- The outer half of a child's prosthetic finger, for index and middle finger: 400 a year.
- Datum: its hinge pin; X to the fingertip, Z to the finger's back.
- Inner segment: a 6.6 mm fork with a 2.5 mm pin, clear to radius 5. It closes 80°. Its stop face is at x 3, above z 4.9. Its cheeks are 13.2 mm across outside and rounded about the pin, to radius 6.9 at most.
- Return spring round the pin: 6.1 mm across, 3.4 mm long, 0.5 mm wire, with a 6.3 mm leg lying along X at z 2.8.
- Cord: 1 mm, up to 41 N, from a guide 11 to 13 mm behind the pin at z -3 to -4. It has to pull below the pin and ends here in a knot.
- Soft tip: 11.8 mm across, x 23 to 37. Its hollow is 8 mm deep and 6 mm wide, with a 7.6 mm groove and a flat.
- Load: 10 N upward at the tip, finger straight. Rain and sand.

Most of this piece is room for other things: a spring, a cord, a knot and a soft tip. Sintered PA12 forms those pockets and the sloping duct with its round lip in one go.

The tongue is 6 mm wide, which leaves 0.3 mm a side in the fork, and its bore is reamed to 2.6 mm. The spring sits in a 4.2 mm deep ring pocket round a 4.4 mm arbor, so the pin still has a bearing across the full width.

A step at x 3 meets the fork's stop face. 10 N at 37 mm becomes about 65 N there, or some 8 MPa.

The cord passes under the tongue, over a lip of 3 mm radius, and up a 1.8 mm duct to a 3.6 mm knot hole in the end. The fingertip closes that hole. It stretches by 0.3 mm all round over a 6.6 mm peg; an 8.2 mm barb holds it on, and a flat keeps it from turning.

The part in build123d (millimetres):

```python
"""Long outer segment."""

import math
from bisect import bisect
from collections import namedtuple
from itertools import accumulate
from build123d import *

SIDES = (1, -1)
PLAY = 0.3  # between printed faces that slide
LEAD_IN = 0.3
HAND_EAR = (27.9, 32)
PIN_BORE = 2.6
TONGUE_W, TONGUE_R = 6, 4.6
ROOT_R = 7
HEAD_R = 6.5
HEAD_W = 13.2
WAIST = 12.6
SHOULDER_R = HEAD_R + 0.6
STOP_X = 3  # the faces that butt over each pin and end a joint's opening
DIGIT_RANGE = 80
Spring = namedtuple("Spring", "wire coils angle preload")
THUMB_SPRING = Spring(0.5, 5, 60, 45)
COIL_D = 6.1
LEG_L = 6.3
POCKET_D = 6.8
ARBOR_D = 4.4
POCKET_DEPTH = 4.2
LEG_SLOT = 1.2
LEG_TOP = COIL_D / 2
TIP_L = 14
TIP_D = 11.8
PEG_D, PEG_L, BARB_D, BARB_AT, KNOT_D, KNOT_DEPTH = 6.6, 8, 8.2, 4.5, 3.6, 4.5
PEG_FLAT = 2.8
DUCT_W = 1.8
DUCT_END_H = 1.5
DUCT_ROOF_Z = -3.5
LIP_R = 3
Digit = namedtuple("Digit", "at yaw roll pitch inner outer knuckle middle")
DIGITS = {
    "index": Digit((73, 14.5, -7), 9, 0, 0, 23, 37, 37, DIGIT_RANGE),
    "middle": Digit((78, -3, 1), 7, 1, 0, 26, 37, 45, DIGIT_RANGE),
    "ring": Digit((73, -20, 1), 4, 6, 0, 23, 31, 47, DIGIT_RANGE),
    "little": Digit((65.5, -35.6, -4.5), 5, 10, 0, 20, 27, 50, DIGIT_RANGE),
    "thumb": Digit((46, 10.5, -37.5), 0, 205, -59, 20, 28, 55, THUMB_SPRING.angle),
}
Guide = namedtuple("Guide", "mouth bridge lip")
MEDIUM_BRIDGE, LONG_LIP = -4.3, (11, -4.3)
GUIDES = {
    "index": Guide(-8, MEDIUM_BRIDGE, LONG_LIP),
    "middle": Guide(-8, -3.3, LONG_LIP),
    "ring": Guide(-7, MEDIUM_BRIDGE, (10, -3)),
    "little": Guide(-7, -2.5, (9.5, -3.5)),
    "thumb": Guide(-8.5, -4.3, (10, -3.3)),
}


def section(row, relief, count):
    """The outline of one row; relief(x, y) raises or sinks its upper half."""
    x, y0, y1, z0, z1, above, below, mid = row
    y, half, edges = (y0 + y1) / 2, (y1 - y0) / 2, []
    for high, power in ((z1 - mid, above), (z0 - mid, below)):
        fine = []
        for k in range(401):
            turn = k * math.pi / 400
            across = y + half * math.copysign(abs(math.cos(turn)) ** (2 / power), math.cos(turn))
            rise = math.sin(turn) ** (2 / power) if 0 < k < 400 else 0
            fine.append((across, mid + rise * (high + (relief(x, across) if relief and high > 0 else 0))))
        run = [0, *accumulate(math.dist(a, b) for a, b in zip(fine, fine[1:]))]
        points = [Vector(x, *fine[0])]
        for k in range(1, count):
            i = bisect(run, s := run[-1] * k / count) - 1
            t = (s - run[i]) / (run[i + 1] - run[i])
            points.append(Vector(x, *(a + (b - a) * t for a, b in zip(fine[i], fine[i + 1]))))
        ways = [Vector(0, 0, math.copysign(run[-1] / count, way * high)) for way in SIDES]
        edges.append(Edge.make_spline([*points, Vector(x, *fine[-1])], ways, parameters=list(range(count + 1)), scale=False))
    return Wire(edges)


def even(rows, count):
    """Rows at even steps, on curves that pass through the given ones and never overshoot them."""
    steps = [math.hypot(b[0] - a[0], max(abs(v - u) for u, v in zip(a[1:5], b[1:5]))) for a, b in zip(rows, rows[1:])]
    rates = [[(v - u) / h for u, v in zip(a, b)] for a, b, h in zip(rows, rows[1:], steps)]
    slopes = [rates[0], *([2 * p * q / (p + q) if p * q > 0 else 0 for p, q in zip(a, b)] for a, b in zip(rates, rates[1:])), rates[-1]]
    out = []
    for i in range(count):
        s, k = i * sum(steps) / (count - 1), 0
        while k < len(steps) - 1 and s > steps[k]:
            s, k = s - steps[k], k + 1
        t, h = s / steps[k], steps[k]
        out.append([(1 + 2 * t) * (1 - t) ** 2 * a + t * (1 - t) ** 2 * h * p + t * t * (3 - 2 * t) * b + t * t * (t - 1) * h * q
                    for a, b, p, q in zip(rows[k], rows[k + 1], slopes[k], slopes[k + 1])])
    return out


def body(rows, relief=None, at=Plane.XY, sections=18):
    """A smooth solid along X through the rows."""
    return Solid.make_loft([at * section(row, relief, 24 if relief else 12) for row in even(rows, sections)])


def oval(x, width, height, fullness=2.6):
    return (x, -width / 2, width / 2, -height / 2, height / 2, fullness, fullness, 0)


def side_plane(y=0):
    """A sketch plane in x and z at y; it extrudes toward -Y."""
    return Plane.XZ.offset(-y)


def outline(*points, mode=Mode.ADD):
    """A polygon in the open sketch, whichever way round its corners are listed."""
    area = sum(a[0] * b[1] - a[1] * b[0] for a, b in zip(points, (*points[1:], points[0])))
    return Polygon(*(points if area > 0 else points[::-1]), align=None, mode=mode)


def flexed(x, z, angle):
    """A point of a side view after its link has closed by angle."""
    c, s = math.cos(math.radians(angle)), math.sin(math.radians(angle))
    return x * c + z * s, z * c - x * s


def cross_hole(d, x=0, mouths=()):
    """Cuts a bore along Y through the open part, with a lead-in at each mouth (y, the way it faces)."""
    with Locations(Pos(x, 0, 0) * Rot(90, 0, 0)):
        Cylinder(d / 2, 3 * HAND_EAR[1], mode=Mode.SUBTRACT)
    for y, way in mouths:
        with Locations(Pos(x, y, 0) * Rot(-90 * way, 0, 0)):
            Cone(d / 2 - LEAD_IN, d / 2 + 3 * LEAD_IN, 4 * LEAD_IN, mode=Mode.SUBTRACT)


HANGING = (Align.CENTER, Align.CENTER, Align.MAX)


def spring_pocket(way, leg_turn=0):
    """The room of a return spring in a tongue whose link lies toward way * X: a ring round the arbor, a slot for the fixed leg, and a relief for the moving one."""
    mouth = side_plane(-way * TONGUE_W / 2)
    with BuildPart() as pocket:
        with BuildSketch(mouth):
            Circle(POCKET_D / 2)
            corners = [(0, LEG_TOP), (LEG_L + 0.6, LEG_TOP), (LEG_L + 0.6, LEG_TOP - LEG_SLOT), (0, LEG_TOP - LEG_SLOT)]
            outline(*(flexed(way * x, z, leg_turn) for x, z in corners))
            Circle(ARBOR_D / 2, mode=Mode.SUBTRACT)
        extrude(amount=-way * POCKET_DEPTH)
        with BuildSketch(mouth):
            outline((-way * 0.5, LEG_TOP + 0.6), (-way * HEAD_R, LEG_TOP + 0.6), (-way * HEAD_R, -HEAD_R), (-way * 0.5, -HEAD_R))
            Circle(ARBOR_D / 2, mode=Mode.SUBTRACT)
        extrude(amount=-way * (LEG_SLOT - PLAY))
    return pocket.part


def peg(under):
    """The barbed peg with its flat, or so much under it the hollow of a fingertip."""
    neck, barb = PEG_D / 2 - under, BARB_D / 2 - under
    with BuildPart() as stud:
        with BuildSketch():
            outline((0, 0), (0, neck), (BARB_AT, neck), (BARB_AT, barb), (BARB_AT + 1, barb), (PEG_L, neck - 0.6), (PEG_L, 0))
        revolve(axis=Axis.X)
        split(bisect_by=Plane.XY.offset(PEG_FLAT - under), keep=Keep.BOTTOM)
    return stud.part


def knot_x(length):
    return length - TIP_L + PEG_L - KNOT_DEPTH


def lip_centre(name):
    return Vector(GUIDES[name].lip) - Vector(0, LIP_R)


def duct_rise(name):
    """The slope in degrees of an outer segment's duct, whose floor is tangent to the lip."""
    run = Vector(knot_x(DIGITS[name].outer), -DUCT_END_H / 2) - lip_centre(name)
    return math.degrees(math.atan2(run.Y, run.X) - math.asin(LIP_R / run.length))


name = "middle"

length, far = DIGITS[name].outer, 2 * ROOT_R
base, knot, lip = length - TIP_L, knot_x(length), lip_centre(name)
rows = [oval(-HEAD_R, HEAD_W, 2 * HEAD_R), oval(SHOULDER_R, HEAD_W, WAIST), oval(base, TIP_D, TIP_D, 2)]
with BuildPart() as segment:
    add(body(rows, sections=8))
    with BuildSketch(side_plane()):
        Circle(TONGUE_R)
        outline((0, TONGUE_R), (STOP_X, TONGUE_R), (STOP_X, far), (length, far),
                (length, -far), (SHOULDER_R + 1, -ROOT_R), (SHOULDER_R - 1.4, -TONGUE_R), (0, -TONGUE_R))
    extrude(amount=far, both=True, mode=Mode.INTERSECT)
    for s in SIDES:
        with BuildSketch(side_plane(s * TONGUE_W / 2)):
            Circle(SHOULDER_R)
        extrude(amount=-s * far, mode=Mode.SUBTRACT)
    add(Pos(base, 0, 0) * peg(0))
    with Locations(Pos(base + PEG_L, 0, 0) * Rot(0, 90, 0)):
        Cylinder(KNOT_D / 2, KNOT_DEPTH, align=HANGING, mode=Mode.SUBTRACT)
    with BuildSketch(side_plane()):  # the cord's duct, from under the tongue over a round lip to the knot
        floor = lip + Vector(flexed(0, LIP_R, -duct_rise(name)))
        outline((0, DUCT_ROOF_Z), (knot, DUCT_END_H / 2), (knot, -DUCT_END_H / 2), (floor.X, floor.Y), (floor.X, -far), (0, -far))
        Circle(TONGUE_R, mode=Mode.SUBTRACT)
        with Locations(lip):
            Circle(LIP_R, mode=Mode.SUBTRACT)
    extrude(amount=DUCT_W / 2, both=True, mode=Mode.SUBTRACT)
    add(spring_pocket(1), mode=Mode.SUBTRACT)
    cross_hole(PIN_BORE, 0, [(TONGUE_W / 2, 1)])

result = segment.part
```
